Inside a handheld dispenser, this slider moves 14 mm under a thumb knob: up, it opens two piston jaws; down, it frees them, locks the syringe's flange in and then closes a switch. From the knob's screw in the upper position (positive toward the syringe) and the housing's inner back face, the jaws' tails stand at −23.2 mm, 7 mm deep and beyond, 7.1 mm either side of centre, and must go in by about 1 mm against 7 N; the flange (24 × 3 mm) has its upper face at 19.3 mm and its rim 3.2 mm deep; the switch's plunger is at 11.1 mm, 7.2 deep, 5.3 right of centre (seen from the back, syringe down), and closes after 0.4 of 1.3 mm. A wall over the flange, from 14.7 to 17.8 mm, stands 3.6 mm deep and beyond, with a slot 8.3 wide on the centre that is open to the back. In the upper position the piston's head must come in from the back, from 7.9 mm on. A ridge 12.9 × 2.6 mm, centred at −37.5 mm, is there for holding both end positions, and guide ribs stand 6 mm either side, starting at −4 mm; 8,000 a year.

Acetal slides well on the housing and bends repeatedly, so one moulding can hold plate, cams and springs.

The plate is 11.6 mm wide between guides 12 apart. Two cams with ramps of about 12° squeeze the jaws' tails, and a wider plate at their root meets the guides' ends as the lower stop.

The order of locking lies in the lengths. From 12.2 mm of travel a bar slides over the flange's rim, and it ends with 0.1 mm of play. A toe comes to rest 0.15 above the flange and keeps it from tilting. A finger closes the switch at 13.4 mm and ends 1 mm into its travel, so a half-shut lock is never reported as shut.

Two arms, 15 mm long and 2.4 thick, straddle the ridge and spread 0.7 mm each: 1.5 × 2.4 × 0.7 / 15² = 1.1% strain. Their noses drop behind the ridge at either end. The knob's screw passes through a 2.2 mm hole.

The model, in CadQuery:

```python
"""Lock slider. Pushed up, it opens the jaws. Pushed down, it frees them, shuts the flange in its nest and only then closes the lock switch.
Drawn pushed up. X runs toward the syringe, with the knob's screw at 155.5; Y runs to the back, with the housing's inner back face at 41.2; Z runs across from the centre."""

import math
import cadquery as cq

LENGTH = 180
DEPTH = 43
WALL = 1.8
RIB_DRAFT = 0.6
SKIRT_X = 173.3
CLEAR = 2.2
UNDER_HEAD = 1.6
AXIS_Y = 26
PLATE_T = 2.2
FLANGE_D = 24
FLANGE_T = 3
FLANGE_PLAY = 0.15
NEST_PLAY = 0.1
ABUTMENT_T = 2.3
STEM_SLOT = 8.3
ABUTMENT_X, FLANGE_X = SKIRT_X - ABUTMENT_T, LENGTH - PLATE_T - FLANGE_T
CODE_T = 0.8
DETECTOR = (34, -5.3)
DETECTOR_H = 3.6
DETECTOR_PUSH = 1
BED_Y = 25.3
PIVOT_X = 144
PIVOT_Z = 4.7
JAW_Y = BED_Y + 0.05
ARM_OUT = 2.4
JAW_OPEN = 5.7
JAW_TAIL = 11.7
TAB_W = 3.6
TAB_H = 8.9
TAB_R = 0.6
LOCK_TRAVEL = 14
KNOB_SCREW_X = 155.5
SLIDER_X, SLIDER_END, SLIDER_W, SLIDER_BACK = 126, 162.6, 11.6, DEPTH - WALL - 0.1
CAM_RAMP, CAM_END, CAM_Y, CAM_Z = 132.8, 137.5, 31.5, 9.6
DETENT_X, DETENT_Z, DETENT_W, DETENT_RISE, DETENT_NOSE = 111, 1.3, 2.4, 0.7, 1.9


def tan(degrees):
    return math.tan(math.radians(degrees))


def level(y):
    """The workplane at that depth, looking to the front."""
    return cq.Workplane("XZ", origin=(0, y, 0))


def rib(x0, x1, z, width, tip, root, draft=RIB_DRAFT):
    """A block along Y that has its sizes at the tip and grows toward its root."""
    high = root - tip
    grow = high * tan(draft)
    return (
        level(root)
        .center((x0 + x1) / 2, z)
        .rect(x1 - x0 + 2 * grow, width + 2 * grow)
        .extrude(high, taper=draft)
    )


def tab_point(back, out):
    """Where a point of an open jaw's tail lies (x, z), so far behind its pivot and outside it."""
    turn = math.radians(JAW_OPEN)
    return (
        PIVOT_X - back * math.cos(turn) - out * math.sin(turn),
        PIVOT_Z - back * math.sin(turn) + out * math.cos(turn),
    )


front, arm = SLIDER_BACK - UNDER_HEAD, DETENT_Z + 0.3
cam = tab_point(JAW_TAIL - TAB_W / 2 + TAB_R, ARM_OUT - TAB_R)[1] + TAB_R - (front - JAW_Y - TAB_H) * tan(RIB_DRAFT)
toe, bar = FLANGE_X - FLANGE_PLAY - LOCK_TRAVEL, AXIS_Y + FLANGE_D / 2 + NEST_PLAY
finger = ABUTMENT_X - CODE_T - DETECTOR_H + DETECTOR_PUSH - LOCK_TRAVEL

# bars the flange's rim
rim_bar = (
    cq.Workplane("XY")
    .polyline([(toe - 1, front), (toe - 1, bar), (SLIDER_END - 0.6, bar), (SLIDER_END, bar + 0.6), (SLIDER_END, front)])
    .close()
    .extrude(SLIDER_W / 2, both=True)
)

# cams that squeeze the jaws' tails
cams = (
    level(front)
    .polyline([(SLIDER_X, cam + 1.5), (CAM_RAMP, cam), (CAM_END, cam),
               (CAM_END, cam + 2.2), (CAM_RAMP, cam + 2.2), (SLIDER_X, CAM_Z)])
    .close()
    .extrude(front - CAM_Y, taper=RIB_DRAFT)
    .mirror("XY", union=True)
)

# detent arms
detents = (
    level(SLIDER_BACK)
    .polyline([(DETENT_X - DETENT_NOSE, arm), (DETENT_X, DETENT_Z - DETENT_RISE), (DETENT_X + DETENT_NOSE, arm),
               (SLIDER_X + 1, arm), (SLIDER_X + 1, arm + DETENT_W), (DETENT_X - DETENT_NOSE, arm + DETENT_W)])
    .close()
    .extrude(UNDER_HEAD + 1)
    .mirror("XY", union=True)
)

screw_hole = level(DEPTH).center(KNOB_SCREW_X, 0).circle(CLEAR / 2).extrude(DEPTH - front + 1)

result = (
    rib(SLIDER_X, SLIDER_END, 0, SLIDER_W, front, SLIDER_BACK, 0)
    .union(rib(SLIDER_X, CAM_END, 0, 2 * CAM_Z, front - 1.5, front, 0))
    .union(rim_bar)
    .union(rib(toe - 2, toe, 0, STEM_SLOT - 0.8, bar - 2, front))  # holds the flange's rear down
    .union(rib(finger - 2, finger, DETECTOR[1] + 0.5, 1.8, DETECTOR[0] - 1, front))
    .union(cams)
    .union(detents)
    .cut(screw_hole)
)
```
